A blue lamp shows through the left cheek of a small drone's nose, and this part is its lens. Measure x from the craft's centreline to the left, y rearward from midway between the front and rear motors, and z up from the ground. The opening's corners (x, y) are (18.4, −86.2), (29.2, −76.0), (28.4, −64.6), (24.9, −62.3), (21.2, −64.6) and (18.8, −76.0), rounded by 1.2 to 4 mm, with the last nearly a sweep. Its sides taper 0.7° inward going up. The skin is curved: z is about 37 at (20, −86), 42.8 at (20, −76), 42.0 at (25, −76) and 45.9 at (25, −67). The wall is 1.35 mm thick, measured upright. An LED board lies below, its top at z 35.4. The lens goes in from inside and sees only handling knocks and sunlight. 60,000 are needed a year.

The lens must pass light, follow the cheek and survive knocks and sunlight. Blue polycarbonate does this in a UV-stabilised grade, as the plain one yellows and turns brittle outdoors. It is moulded in a polished two-plate mould.

The outside repeats the skin's curve and stands 0.15 mm proud of it. The edge keeps 0.1 mm from the opening all round and has the same 0.7° taper, so the lens enters from below without jamming.

A flange reaches 0.6 mm past the opening behind the wall. It stops the lens from coming out and gives the cement a hidden face, with 0.08 mm left for the bond. A push from outside rests on that cement alone.

Behind the window the part is hollowed, which leaves 1.7 mm of clear thickness inside a deeper rim. The flange is also 1.7 mm thick. Both are measured upright, like the wall: square to its face, the window thins to about 1.3 mm at the front, where the cheek is steepest.

The part in FreeCAD (millimetres):

```python
"""Left eye."""

import math
import FreeCAD as App
import Part
from FreeCAD import Vector

THIN = 1.1
PLAY = 0.1  # a side, between mouldings
GLUE = 0.04  # half the bond line
ROOF = [(-93, 33.0, 15.4, 32.6, 31.6, 29.4, 26.0, 21.0),
        (-90, 35.8, 15.3, 35.2, 34.1, 31.9, 28.6, 23.5),
        (-86, 38.9, 15.2, 38.0, 37.0, 34.8, 31.6, 26.5),
        (-82, 41.1, 15.1, 40.0, 39.7, 37.6, 34.8, 30.0),
        (-76, 43.0, 15.2, 41.8, 42.8, 42.0, 39.6, 34.5),
        (-67, 44.7, 15.7, 43.4, 45.5, 45.9, 43.4, 38.0),
        (-56, 45.8, 16.7, 44.6, 47.0, 47.7, 45.7, 40.5),
        (-44, 46.4, 18.4, 45.2, 46.8, 46.9, 45.0, 41.0),
        (-35, 46.5, 20.0, 45.4, 45.6, 44.8, 42.6, 39.0),
        (-27, 46.4, 20.6, 45.3, 44.2, 42.4, 40.0, 37.0),
        (-15, 45.9, 19.6, 44.8, 42.6, 40.2, 37.6, 35.0),
        (10, 43.5, 17.0, 42.3, 39.6, 36.9, 34.2, 31.5),
        (35, 39.6, 15.6, 38.7, 36.2, 33.7, 31.2, 28.7),
        (64, 34.5, 14.2, 34.1, 32.4, 30.7, 29.0, 27.3)]
ROOF_HALF, ROOF_WALL = 35, 1.35
EYE = [(18.4, -86.2, 1.2), (29.2, -76.0, 2), (28.4, -64.6, 3), (24.9, -62.3, 2.4), (21.2, -64.6, 4), (18.8, -76.0, 20)]
EYE_PROUD, EYE_FLANGE = 0.15, 0.6


def tan(angle):
    return math.tan(math.radians(angle))


def outline(corners, z, inset):
    """A wire through counter-clockwise corners (x, y, radius), moved in by inset."""
    points, ends = [Vector(x, y, z) for x, y, _ in corners], []
    for k, point in enumerate(points):
        come = (point - points[k - 1]).normalize()
        go = (points[(k + 1) % len(points)] - point).normalize()
        turn = math.atan2(come.cross(go).z, come.dot(go))
        inward = Vector(0, 0, 1).cross(come + go).normalize()
        here = point + inward * (inset / math.cos(turn / 2))
        radius = max(corners[k][2] - inset, 0.2)
        reach, bulge = radius * math.tan(turn / 2), radius / math.cos(turn / 2) - radius
        ends.append((here - come * reach, here + inward * bulge, here + go * reach))
    edges = []
    for corner, after in zip(ends, ends[1:] + ends[:1]):
        edges.append(Part.Arc(*corner).toShape())
        edges.append(Part.LineSegment(corner[-1], after[0]).toShape())
    return Part.Wire(edges)


def prism(corners, z0, z1, draft, inset):
    """The outline at z0, narrowing by the draft on its way up or down to z1."""
    return Part.makeLoft([outline(corners, z0, inset),
                          outline(corners, z1, inset + abs(z1 - z0) * tan(draft))], True, True)


def eased(rows, count):
    """Rows at even steps of their first column, on curves through the given ones that never overshoot."""
    rates = [[(v - u) / (b[0] - a[0]) for u, v in zip(a, b)] for a, b in zip(rows, rows[1:])]
    slopes = [rates[0], *([2 * p * q / (p + q) if p * q > 0 else 0 for p, q in zip(a, b)] for a, b in zip(rates, rates[1:])), rates[-1]]
    out = []
    for i in range(count):
        s = rows[0][0] + (rows[-1][0] - rows[0][0]) * i / (count - 1)
        k = max(j for j in range(len(rows) - 1) if rows[j][0] <= s)
        h = rows[k + 1][0] - rows[k][0]
        t = (s - rows[k][0]) / h
        out.append([(1 + 2 * t) * (1 - t) ** 2 * a + t * (1 - t) ** 2 * h * p + t * t * (3 - 2 * t) * b + t * t * (t - 1) * h * q
                    for a, b, p, q in zip(rows[k], rows[k + 1], slopes[k], slopes[k + 1])])
    return out


def curve(points):
    spline = Part.BSplineCurve()
    spline.interpolate(Points=points, Parameters=[float(k) for k in range(len(points))])
    return spline.toShape()


def make_roof():
    """All that lies under the spine and the cheeks."""
    sections = []
    for y, spine, crease, *heights in eased(ROOF, 44):
        cheek = [Vector(crease + (ROOF_HALF - crease) * k / 4, y, z) for k, z in enumerate(heights)]
        other = [Vector(-p.x, p.y, p.z) for p in reversed(cheek)]
        foot = [Vector(ROOF_HALF, y, 5), Vector(-ROOF_HALF, y, 5)]
        sections.append(Part.Wire([curve(other), curve([other[-1], Vector(0, y, spine), cheek[0]]), curve(cheek),
                                   Part.LineSegment(cheek[-1], foot[0]).toShape(),
                                   Part.LineSegment(foot[0], foot[1]).toShape(),
                                   Part.LineSegment(foot[1], other[0]).toShape()]))
    return Part.makeLoft(sections, True, False, False, 8)


def eye_outline(inset):
    return prism(EYE, 30, 52, 0.7, inset - 0.15)


def make_eye():
    whole = make_roof()

    def roof(drop):
        return whole.translated(Vector(0, 0, -drop))

    lens = eye_outline(PLAY).common(roof(-EYE_PROUD)).cut(roof(ROOF_WALL + 0.6))
    flange = eye_outline(-EYE_FLANGE).common(roof(ROOF_WALL + 2 * GLUE)).cut(roof(ROOF_WALL + 1.8))
    eye = lens.fuse(flange).removeSplitter()
    return eye.cut(eye_outline(PLAY + THIN).common(roof(ROOF_WALL + 0.2))).removeSplitter()


result = make_eye()
Part.show(result)
```
